A rechargeable battery box for construction kits needs its lower half, 30,000 a year. It may cover 64 x 32 mm. Measure from the middle of its underside. Pins 4.95 mm across, with barbs on their ±y sides that measure 5.5 mm across, enter from below at x = -20, -4, 12 and 28, y = ±8; each barb catches 7 mm up. The lower cell tray, 53.1 x 28.4 mm, reaches from x = -22.8 to 30.3. It has a 7.8 mm wide notch round the screw at x = 27, and notches 1.5 mm wide and 1.4 mm deep in its long edges at x = ±8. It is welded to the base at z = 7.9, over the pins, so that nothing pushed in from below reaches a cell. The board, 61 x 28.4 x 1 mm, lies at z = 29.4, with 4.4 mm openings at x = ±27 for two 2.2 mm screws that come from below and draw the lid down. Their heads are 4.2 mm across and seat at z = 25.5. A charge socket looks out at the -x end (y = 8.6), and a switch lever at the other (y = 8.4), both just above the board. The cells are 25 mm wide. Children press on the box with 20 N and knock it about.

Knocks decide the material and the corners: ABS, with a 1.1 mm wall and inside corners rounded by 0.55 mm, so that a blow finds no sharp notch. It is an injection-moulded cup of 63.8 x 31.8 mm, drawn off its core.

Eight sockets stand on the floor. Their tops, 7 mm up, stay flat and sharp, because the pins' barbs catch over them. Three cross ribs end at 7.9 mm and carry the tray just above the sockets. The tray is welded to them by ultrasound, and shuts the sockets off from the cells; the small ridges that melt in the weld are left off here.

Two pillars at x = ±27 take the screws. Each has a deep bore for the head, a seat at 25.5 mm, and a spigot that centres the board. Four upright ribs on the long walls guide the cells; their tips carry the board's edges and centre the lid.

The seam is at 26.8 mm. Four tongues rise 4.2 mm above it into the lid's long sides, so the halves can't shear apart lengthwise; across the box, the ribs' tips and the raised parts of the end walls hold the lid. The end walls rise to close the lid's openings under the charge socket and the lever.

CAD program (build123d, mm):

```python
"""Box base."""

from math import radians, tan
from build123d import *

U = 8  # hole grid
THICK = 7.8  # an element along its holes
HOLE = 4.89  # pin hole: its mean size, since it has draft
CBORE, CBORE_DEEP = 6.2, 0.8
DRAFT = 0.6
SHUT_OFF = 4  # degrees by which a notch's sides lean, where the mould's halves shut on each other
BOX_LONG = 63.8
BOX_WIDE = 31.8
BOX_WALL = 1.1
BOX_FILLET = BOX_WALL / 2  # in the base's inside corners
SEAM, TONGUE_X, TONGUE_LONG, TONGUE_HIGH = 26.8, 19, 16.4, 4.2
BOARD_Z = 29.4
BOARD_THICK = 1.0
SCREW_X = 27
SCREW = 2.2
SCREW_SEAT = 25.5
BOARD_HOLE = 4.4
BOARD_TOP = BOARD_Z + BOARD_THICK
BOX_SOCKETS = [(x + U / 2, y) for x in (-3 * U, -U, U, 3 * U) for y in (-U, U)]
RIB_X, BED_RIBS, BED = U, (-12, 4, 19), 7.9
CELL_WIDE = 25
USB_Y = 8.6
USB_NOTCH = 9.3
SWITCH_Y = 8.4
SWITCH_MID = 2.2
SWITCH_NOTCH = 5.7
UP = (Align.CENTER, Align.CENTER, Align.MIN)


def turned(*points):
    """A solid of revolution about z, from (r, z) corners."""
    with BuildPart() as solid:
        with BuildSketch(Plane.XZ):
            Polygon(*points, align=None)
        revolve(axis=Axis.Z)
    return solid.part


def both_ways(*points):
    """The (r, z) corners of the upper half, and their mirror image."""
    return [*points, *[(r, -z) for r, z in reversed(points) if z]]


def outside_corners(part):
    """The edges at which two of its faces meet in a sharp outside corner."""
    normals = {}
    for face in part.faces():
        for edge in face.edges():
            normals.setdefault(edge, []).append(face.normal_at(edge @ 0.5))
    bends = {edge: pair[0] - pair[-1] for edge, pair in normals.items()}
    return [edge for edge, bend in bends.items() if bend.length > 0.1 and not part.is_inside(edge @ 0.5 + 0.02 * bend)]


def pin_hole(long=THICK):
    """The kit's pin hole, narrowest where its two cores meet, with a counterbore at each end."""
    floor = long / 2 - CBORE_DEEP
    spread = floor / 2 * tan(radians(DRAFT))
    return turned(*both_ways((HOLE / 2 - spread, 0), (HOLE / 2 + spread, floor), (CBORE / 2, floor), (CBORE / 2 + 0.03, long / 2 + 1), (0, long / 2 + 1)))


def box_outline(inset=0.0, corner=0.5):
    with BuildSketch(Plane.XY.offset(SEAM)) as outline:
        RectangleRounded(BOX_LONG - 2 * inset, BOX_WIDE - 2 * inset, corner)
    return outline.sketch


def tongues(play=0.0):
    """The four tongues of the base that rise into the lid's long sides, drawn right across the box."""
    half, top = TONGUE_LONG / 2 + play, SEAM + TONGUE_HIGH + play
    with BuildPart() as part:
        with BuildSketch(Plane.XZ) as outline:
            with GridLocations(2 * TONGUE_X, 0, 2, 1):
                Polygon((-half, SEAM), (half, SEAM), (half - 0.4, top - 2.2), (half - 2.4, top), (2.4 - half, top), (0.4 - half, top - 2.2), align=None)
            fillet([v for v in outline.vertices() if v.Y > SEAM + 1], 1.5)
        extrude(amount=BOX_WIDE, both=True)
    return part.part


def end_notches(usb_top, lever_top, play=0.0):
    """From the seam up, in the end walls: at the charge socket and at the switch's lever."""
    with BuildPart() as part:
        for x, y, wide, top in ((-BOX_LONG / 2, USB_Y, USB_NOTCH, usb_top), (BOX_LONG / 2, SWITCH_Y, SWITCH_NOTCH, lever_top)):
            with BuildSketch(Plane.XY.offset(SEAM)):
                with Locations((x, y)):
                    Rectangle(2 * BOX_WALL + 2, wide + 2 * play)
            extrude(amount=top - SEAM, taper=SHUT_OFF)
    return part.part


def box_room():
    """The hollow of the base, round the pin sockets, screw pillars and ribs that stand in it. Its corners are rounded with half the wall, so that a knock finds no notch."""
    inner = BOX_WIDE / 2 - BOX_WALL
    with BuildPart() as room:
        extrude(box_outline(BOX_WALL, BOX_FILLET + 0.35), BOX_WALL - SEAM, taper=DRAFT)
        with BuildSketch(Plane.XY.offset(THICK - CBORE_DEEP)):  # pin sockets: the barbs catch over their tops
            with Locations(*BOX_SOCKETS):
                Circle(U / 2)
            with Locations((BOX_LONG / 2, 0)):
                Rectangle(U + 5, 2 * U)
        extrude(amount=-THICK, taper=-2 * DRAFT, mode=Mode.SUBTRACT)
        with BuildSketch(Plane.XY.offset(BED)):  # ribs that carry the lower cell tray
            with Locations(*[(x, 0) for x in BED_RIBS]):
                Rectangle(1, BOX_WIDE)
        extrude(amount=-BED, taper=-DRAFT, mode=Mode.SUBTRACT)
        with BuildSketch(Plane.XY.offset(SEAM)):
            with GridLocations(2 * SCREW_X + 2 * U, 0, 2, 1):  # screw pillars
                SlotCenterToCenter(2 * U, 7)
            with GridLocations(2 * RIB_X, 2 * inner, 2, 2):  # ribs that guide the cells
                Rectangle(0.9, 2 * inner - CELL_WIDE - 1.2)
        extrude(amount=-SEAM, taper=-DRAFT, mode=Mode.SUBTRACT)
        fillet([edge for edge in outside_corners(room.part) if edge.center().Z < BOX_WALL + 0.1 or edge.bounding_box().size.Z > 1], BOX_FILLET)  # the sockets' tops stay flat for the barbs
    return room.part


inner = BOX_WIDE / 2 - BOX_WALL
with BuildPart() as base:
    extrude(box_outline(), 5, taper=DRAFT)
    extrude(box_outline(BOX_WALL), 5, taper=-DRAFT, mode=Mode.SUBTRACT)
    add(tongues() + end_notches(BOARD_TOP - 0.3, BOARD_TOP + SWITCH_MID - 1.3, -0.1), mode=Mode.INTERSECT)
    extrude(box_outline(), -SEAM, taper=DRAFT)
    add(box_room(), mode=Mode.SUBTRACT)
    with Locations((0, 0, THICK / 2)), Locations(*BOX_SOCKETS):
        add(pin_hole().split(Plane.XY.offset(THICK / 2 - CBORE_DEEP), Keep.BOTTOM), mode=Mode.SUBTRACT)
    with GridLocations(2 * SCREW_X, 0, 2, 1):  # a spigot for the board on each pillar, and the screw's way
        add(turned((0, SEAM), (3.3, SEAM), (3.2, BOARD_Z), (BOARD_HOLE / 2 - 0.1, BOARD_Z), (BOARD_HOLE / 2 - 0.1, BOARD_TOP - 0.1), (0, BOARD_TOP - 0.1)))
        add(turned((0, 0), (2.55, 0), (2.25, SCREW_SEAT), (SCREW / 2 + 0.1, SCREW_SEAT), (SCREW / 2 + 0.1, BOARD_TOP), (0, BOARD_TOP)), mode=Mode.SUBTRACT)
    with Locations((0, 0, SEAM)), GridLocations(2 * RIB_X, 2 * inner - 1.4, 2, 2):  # the ribs' tips carry the board and centre the lid
        Box(0.9, 1.2, BOARD_Z - SEAM, align=UP)

result = base.part
```
